- A spigot that joins a flexible exhaust hose to sheet metal. It is needed in two places on the mist line of a wet grinding chamber.
- Hose bore at both places: 76.2 mm. Hose clips are 12 mm wide.
- Place A, measured from the inner face of a 1.52 mm stainless tub wall: the hole is 76.4 mm, one hose pushes on from behind, and the inside should stay flush. Another wall stands 83 mm behind the datum; the hose runs straight on through an 86.2 mm hole in it.
- Place B, measured from the top of a 1.9 mm steel roof: the hole is 76.4 mm. The machine's hose comes from below and the site's duct from above, each with a clip.
- Flow: 4 m³/min of air with water mist and silicon dust, slightly below room pressure.
- 80 a year for both places together.

Stock 304 tube of 76.2 mm outside diameter fits both the hoses and the holes, so the part is a sawn length, deburred and welded in. The 1.6 mm wall suits welding to thin sheet and stands up to a hose clip.

The roof sets the length. At 62 mm, with half above the roof's top face, there are 31 mm for the site's duct and 29 mm below for the machine's hose. Each takes a 12 mm clip with room to spare.

The same length works in the tub. Set flush inside, it stands 60 mm out behind the wall and ends 21 mm before the next one. One piece therefore serves both places.

The bore is 73 mm, so 4 m³/min passes at 16 m/s. There is no bead on the end: the pressure is slight and the clip holds the hose.

CAD program (OpenSCAD, mm):

```openscad
// Mist stub.

$fn = 192;

MIST_D = 76.2;
STUB_L = 62;
STUB_WALL = 1.6;

eps = 0.01;

module ring(outer, inner, z0, z1) {
    translate([0, 0, z0])
        difference() {
            cylinder(d = outer, h = z1 - z0);
            translate([0, 0, -eps])
                cylinder(d = inner, h = z1 - z0 + 2 * eps);
        }
}

outer = MIST_D;
inner = MIST_D - 2 * STUB_WALL;
height = STUB_L;

ring(outer, inner, 0, height);
```
